Four soft feet carry our drone on the ground, one on each end of its two skids. A skid is a carbon tube, 22 mm outside and 19 inside, cut square, and it must be protected from chipping.

Between the feet a joint reaches 14 mm from the skid's axis, and it has to stay clear of flat ground. There is free space all round the last 130 mm of each end. Standing, a foot carries up to 75 N; if one end lands first it takes 150 N, and it should give a little. Crews replace worn feet in the field without tools or glue, but they mustn't fall off in flight. Expect sun, mud and -20 to +50 °C. Yearly quantity: 400.

EPDM stands weather and stays soft in frost. The foot is pressed in a split mould round a core.

It is 35 mm across, so it holds the skid's axis 17.5 mm up and the joint 3.5 mm off the ground. The bore is 21.4 mm for a 22 mm tube and grips over 37 mm. That stretch holds it without glue, yet it can be pulled off by hand. A closed end 5 mm thick covers the tube's cut edge.

The wall is 6.8 mm thick where it meets the ground. Near the middle a waist takes 2 mm off the radius, so the load falls on two bands that can bulge into the gap and give on landing. The inner end tapers by 3.5 mm, so that grass slides over it.

The model, in CadQuery:

```python
"""Skid cap. From its closed end; the waist lets it give on landing."""

import cadquery as cq

SKID_D = 22
CAP_D, CAP_L, CAP_END, CAP_BORE = 35, 42, 5, SKID_D - 0.6

r = CAP_D / 2
section = (
    cq.Sketch()
    .polygon([(0, 0), (r, 0), (r, 12), (r - 2, 17), (r - 2, 25), (r, 30), (r, CAP_L - 5), (r - 3.5, CAP_L), (0, CAP_L), (0, 0)])
    .vertices(cq.selectors.BoxSelector((r - 3, -1, -1), (r + 1, CAP_L + 1, 1)))
    .fillet(2)
    .reset()
)

cap = (
    cq.Workplane("XZ")
    .placeSketch(section)
    .revolve(360, (0, 0, 0), (0, 1, 0))
    .faces(">Z")
    .workplane(origin=(0, 0, CAP_L))
    .hole(CAP_BORE, CAP_L - CAP_END)
)

result = cap
```
